Floor plate of a studio turntable drive that also hangs from a ceiling. Positions are x,y in mm from the box's centre. 100 a year.

- Closes a folded steel box, 320 × 285 outside, whose lower edges are rounded R5. M4 nuts in its flanges: (±115,±129.5), (0,±129.5), (±147,±34), (±147,±102).
- M8 feet or ceiling bolts: (±140,±124).
- Carries a reducer on a ring 100 across at (-80,0), with six M8 on radius 42.5, the first at 30°. The ring pulls or pushes with 1,280 N.
- Driver bracket, M4 from below: (-108,114), (-36,114).
- Controller tray, M4: (123,-100), (123,-56), adjustable by 0.5.
- M4 studs: (-74,-86), (-16,-86), (10,-84), (70,-84), (3,-24), (87,-24), (93,-113), (93,-71), (-17,-35), (-17,7), (-116,-96), (-101,-96), (-130,-84).
- Six places along the -y side to tie leads, reachable from outside.
- Indoor, dusty.

A flat plate does all of this, so I laser-cut it from 3 mm sheet and zinc plate it. It measures 310 × 275, ending where the box's R5 begins.

The hung load sets the steel. The two feet nearest the ring take 220/280 of 1,280 N, about 500 N each. Over the 88 mm from a foot to the ring's edge that is 44 Nm. On a strip 150 wide and 3 thick it gives 196 MPa. S235 would leave a factor of 1.2; S355 leaves 1.8.

The feet's holes are 10.5 mm, for M8 weld nuts. The box's and bracket's screws are countersunk from below. The tray's holes are 5.5 mm for M4, which gives 0.75 mm of shift each way.

Six tabs, 18 wide, stand out on the -y side with 11 × 5 slots. Each slot lies 2 mm under the wall, so 3 mm stays open: enough for a tie, not for a bolt.

CAD program (CadQuery, mm):

```python
"""Base."""

import math
import cadquery as cq

LENGTH = 320
WIDTH = 285
EDGE_R = 5
PLATE = 3
END, SIDE = LENGTH / 2, WIDTH / 2
PLATE_X, PLATE_Y = END - EDGE_R, SIDE - EDGE_R
BASE_EDGE = 13
BASE_SCREWS = [(x, s * (SIDE - BASE_EDGE)) for s in (-1, 1) for x in (-115, 0, 115)] + [(s * (END - BASE_EDGE), y) for s in (-1, 1) for y in (-102, -34, 34, 102)]
BASE_TABS, BASE_TAB_W, BASE_TAB_OUT, BASE_TAB_SLOT = 6, 18, 11, (11, 5)
FEET = [(sx * 140, sy * 124) for sx in (-1, 1) for sy in (-1, 1)]
AXIS_X = -80


def ring_of(radius, count, start=0):
    return [(radius * math.cos(a), radius * math.sin(a)) for a in (math.radians(start + k * 360 / count) for k in range(count))]


CASE_BOLTS = ring_of(42.5, 6, 30)
DRIVER_AT = (-72, 90)
BRACKET_SCREWS = [(DRIVER_AT[0] + s * 36, 114) for s in (-1, 1)]
TRAY_SCREWS, TRAY_HOLE = [(123, -100), (123, -56)], 5.5  # wide for M4, so that the controller tray can be shifted
MAINS_FILTER_AT, MAINS_FILTER_PITCH = (-45, -86), 58
RELAY_AT = (40, -84)
RELAY_PITCH = 60
CHOPPER_AT = (45, -24)
CHOPPER_PITCH = 84
SERIES_AT = (93, -92)
SERIES_PITCH = 42
RESISTOR_AT = (-17, -14)
RESISTOR_PITCH = 42
UNIT_STUDS = ([(x + s * pitch / 2, y) for (x, y), pitch in ((MAINS_FILTER_AT, MAINS_FILTER_PITCH), (RELAY_AT, RELAY_PITCH), (CHOPPER_AT, CHOPPER_PITCH)) for s in (-1, 1)]
              + [(x, y + s * pitch / 2) for (x, y), pitch in ((SERIES_AT, SERIES_PITCH), (RESISTOR_AT, RESISTOR_PITCH)) for s in (-1, 1)])
BASE_EARTHS = {"inlet": ((-116, -96), 90), "supply": ((-101, -96), 0), "shell": ((-130, -84), -90)}
BASE_STUDS = [at for at, _ in BASE_EARTHS.values()] + UNIT_STUDS
CLEAR = {3: 3.4, 4: 4.5, 5: 5.5, 6: 6.6, 8: 9}
SUNK_HEAD = {3: 6.72, 4: 8.96}
WELD_NUT_HOLE = 10.5

tab_pitch = (2 * PLATE_X - BASE_TAB_W) / (BASE_TABS - 1)
tabs = [((k - (BASE_TABS - 1) / 2) * tab_pitch, -PLATE_Y - BASE_TAB_OUT / 2) for k in range(BASE_TABS)]

base = (
    cq.Workplane("XY")
    .rect(2 * PLATE_X, 2 * PLATE_Y)
    .extrude(PLATE)
    .union(cq.Workplane("XY").pushPoints(tabs).rect(BASE_TAB_W, BASE_TAB_OUT).extrude(PLATE))
    .edges("|Z")
    .fillet(2)
)
base = base.cut(cq.Workplane("XY").pushPoints(tabs).slot2D(*BASE_TAB_SLOT).extrude(PLATE))

for places, d in ((FEET, WELD_NUT_HOLE), ([(AXIS_X + x, y) for x, y in CASE_BOLTS], CLEAR[8]), (BASE_STUDS, 4), (TRAY_SCREWS, TRAY_HOLE)):
    base = base.faces(">Z").workplane(origin=(0, 0, 0)).pushPoints(places).hole(d)

# countersunk from below; y runs the other way on the underside
underside = cq.Workplane(cq.Plane(origin=(0, 0, 0), xDir=(1, 0, 0), normal=(0, 0, -1)))
base = (
    base.copyWorkplane(underside)
    .pushPoints([(x, -y) for x, y in BASE_SCREWS + BRACKET_SCREWS])
    .cskHole(CLEAR[4], SUNK_HEAD[4], 90)
)

result = base
```
